Needed 200,000 times a year, this part closes all 96 wells of a polypropylene plate without a clamp, lets a 0.8 mm needle through up to 0.5 mm off a well's centre, and is peeled off by hand with at most 15 N for reuse. From the plate's centre, the wells lie on a 9 mm grid, 12 along X and 8 along Y, with bores of 8.3 ±0.1 mm and rims rounded to 0.3 mm that stand 0.7 mm above the deck; the part must stay within ±63.8 mm in X, ±42.7 mm in Y and 2 mm above the rims. Each well holds 0.8 mL of water or ethanol out of 1.3 mL, pushes up with as much as 1.9 N when warm, and may be stored at -80 °C or wetted before closing, and the user must see which way round the part lies.

The push acts in every well, so every well gets its own gripping plug, all 96 hanging from a 1 mm web that bends for peeling. Silicone survives the freezer, though the seal there needs testing; at this volume it is injected as a liquid.

An 8.6 mm band, with ±0.1 mm on both rubber and bore, keeps at least 0.1 mm of interference; a wet plug that loose can still rise. So can one of nominal size: with 0.3 mm of interference it presses on the bore with about 6.6 N, and at a wet friction of 0.2 that holds 1.3 N against the push of 1.9 N. Even dry, at a friction of 0.8, the loosest plug presses with 2.2 N and holds only 1.8 N. As drawn, then, the part doesn't close a warm plate without a clamp, whether wetted or dry. A band that holds wet even at the loosest fit would measure 8.93 mm and double the dry peel from about 11 N to 22 N, past the 15 N allowed; so a tighter band is no way out. Nor is a stiffer wall: a plug that only just holds wet has to press with 1.9 / 0.2 = 9.5 N, and four of them, tilted out together at half their straight pull, take 4 x 9.5 x 0.8 / 2 = 15.2 N dry, before any tolerance. At the tightest fit, 0.5 mm, the 8.6 mm band itself presses with 11 N and peels dry at about 18 N, so the 15 N is missed there too; a softer wall would peel more easily but hold even less. What does hold the plugs is a rigid lid, with a 5 mm hole over each well for the needle, clamped down on the web with at least 96 x 1.9 = 182 N. That is still a clamp, so the need stays missed, and the part mustn't be made for warm plates unless the buyer agrees to one. No cure lies within the brief, so the choice is the lead engineer's. One way is to ask the buyer for the lid and clamp on warm or wetted plates, and for more than 2 mm above the rims if the lid is thicker than the 0.9 mm left over the mat. The other is to ask that the part be kept to dry plates at 20 °C or below, where shut-in air and ethanol vapour push with about 1.2 N and the loosest plug holds 1.8 N. Either way the mat should be moulded in a silicone a fifth less stiff: at the tightest fit a plug then presses with 8.8 N, and four peel at 4 x 8.8 x 0.8 / 2 = 14 N, within the 15 N. The loosest dry plug still holds 0.8 x 1.8 = 1.4 N against the 1.2 N, provided that the plate is closed at about 20 °C, since one closed cold pushes harder as it warms. The model below is of the mat alone. A 10° lead-in finds the well, and an 8.4 mm neck keeps the rounded rim from wedging the plug out. Two grooves let the air out; above them, from 1.4 mm below the web, the ring is unbroken.

Each plug is hollow, so its wall can give inward and the needle meets only a 0.5 mm floor, flat over 2.7 mm. 

Two corner tabs, projecting 6 mm, start the peel at a few plugs instead of a whole column. Chamfers on two corners mark one long side. The outline is 123 x 80 mm.

The model, in build123d:

```python
"""Mat. Stands on its plug tips, centred on the well grid, with A1 at the back left."""

from math import radians, tan
from build123d import *

PITCH = 9
COLUMNS, ROWS = 12, 8
SPAN_X, SPAN_Y = (COLUMNS - 1) * PITCH, (ROWS - 1) * PITCH
LENGTH, WIDTH, WEB = 123, 80, 1
KEY = 7  # chamfers at H1 and H12
CORNER_R = 1
TAB_L = 6
RECESS_W, RECESS_FLARE = 47, 10  # between the tabs' roots; degrees a side
SEAM_MARGIN = 4  # fine step round the pockets, from the outer centres
MARK_L, MARK_W, MARK_X = 4.5, 10, 57.5  # marking field on the A12 tab
SEAM_H, MARK_DEPTH = 0.1, 0.15
WELL_D = 8.3  # bore of a 1.3 mL round well
PLUG_D = WELL_D + 0.3  # band that seals and grips, held to +-0.1 (ISO 3302-1 M1)
PLUG_L = 3  # until the web lands on the well rims
NECK_L, ROOT_R = 0.8, 0.25  # eased toward the bore's size, so that the rim can't wedge the plug out
TIP_L, TIP_ANGLE = 1.3, 10  # lead-in, shallow enough for dry, tacky rubber
TIP_CHAMFER = 0.3  # finds the well's mouth
BLEND_R = 2  # from the band into the neck
SEAL_L = 1.4  # unbroken ring under the web; below it two grooves let the air out on the way in
VENT_R, VENT_DEPTH = 0.5, 0.3
SEPTUM = 0.5  # pierceable floor
POCKET_D = 6.5
POCKET_DRAFT = 3
FLOOR_R = 1.8
MOUTH_CHAMFER = 0.35
WEB_MID, WEB_TOP = PLUG_L + WEB / 2, PLUG_L + WEB
HEIGHT = WEB_TOP + SEAM_H
TAB_ROOT = LENGTH / 2 - TAB_L

flare = TAB_L * tan(radians(RECESS_FLARE))
tip_r = PLUG_D / 2 - TIP_L * tan(radians(TIP_ANGLE))
run_out = PLUG_L - SEAL_L - VENT_DEPTH
floor_r = POCKET_D / 2 - (HEIGHT - SEPTUM) * tan(radians(POCKET_DRAFT))

with BuildPart() as vent:
    with BuildSketch(Plane.XZ):
        Polygon((0, 0), (VENT_R, 0), (VENT_R, run_out), (0, run_out + VENT_R), align=None)
    revolve(axis=Axis.Z)

with BuildPart() as plug:
    with BuildSketch(Plane.XZ) as section:
        tip, shoulder, root = (tip_r, 0), (PLUG_D / 2, PLUG_L - NECK_L), (WELL_D / 2, PLUG_L)
        Polygon((0, 0), tip, (PLUG_D / 2, TIP_L), shoulder, root,
                (PITCH / 2, PLUG_L), (PITCH / 2, WEB_MID), (0, WEB_MID), align=None)
        chamfer(section.vertices().sort_by_distance(tip)[0], TIP_CHAMFER)
        fillet(section.vertices().sort_by_distance(shoulder)[0], BLEND_R)
        fillet(section.vertices().sort_by_distance(root)[0], ROOT_R)
    revolve(axis=Axis.Z)
    with PolarLocations(PLUG_D / 2 + VENT_R - VENT_DEPTH, 2, start_angle=45):
        add(vent.part, mode=Mode.SUBTRACT)

with BuildPart() as pocket:
    with BuildSketch(Plane.XZ) as section:
        Polygon((0, SEPTUM), (floor_r, SEPTUM), (POCKET_D / 2, HEIGHT), (0, HEIGHT), align=None)
        fillet(section.vertices().sort_by(Axis.X)[-2], FLOOR_R)
    revolve(axis=Axis.Z)

with BuildPart() as mat:
    # Web, with its key chamfers and the recess that leaves two pull tabs
    with BuildSketch(Plane.XY.offset(PLUG_L)) as outline:
        Rectangle(LENGTH, WIDTH)
        chamfer(outline.vertices().group_by(Axis.Y)[0], KEY)
        Polygon((TAB_ROOT, -RECESS_W / 2), (LENGTH / 2, -RECESS_W / 2 - flare),
                (LENGTH / 2, RECESS_W / 2 + flare), (TAB_ROOT, RECESS_W / 2),
                align=None, mode=Mode.SUBTRACT)
        fillet(outline.vertices(), CORNER_R)
    extrude(amount=WEB)

    # Step round the pockets
    with BuildSketch(Plane.XY.offset(WEB_TOP)):
        RectangleRounded(SPAN_X + 2 * SEAM_MARGIN, SPAN_Y + 2 * SEAM_MARGIN, CORNER_R)
    extrude(amount=SEAM_H)

    # Marking field, in line with row A
    with BuildSketch(Plane.XY.offset(WEB_TOP)):
        with Locations((MARK_X, SPAN_Y / 2)):
            Rectangle(MARK_L, MARK_W)
    extrude(amount=-MARK_DEPTH, mode=Mode.SUBTRACT)

    # One hollow plug a well
    with GridLocations(PITCH, PITCH, COLUMNS, ROWS):
        add(plug.part)
        add(pocket.part, mode=Mode.SUBTRACT)
    mouths = mat.faces().sort_by(Axis.Z)[-1].inner_wires()
    chamfer(mouths.edges(), MOUTH_CHAMFER)

result = mat.part
```
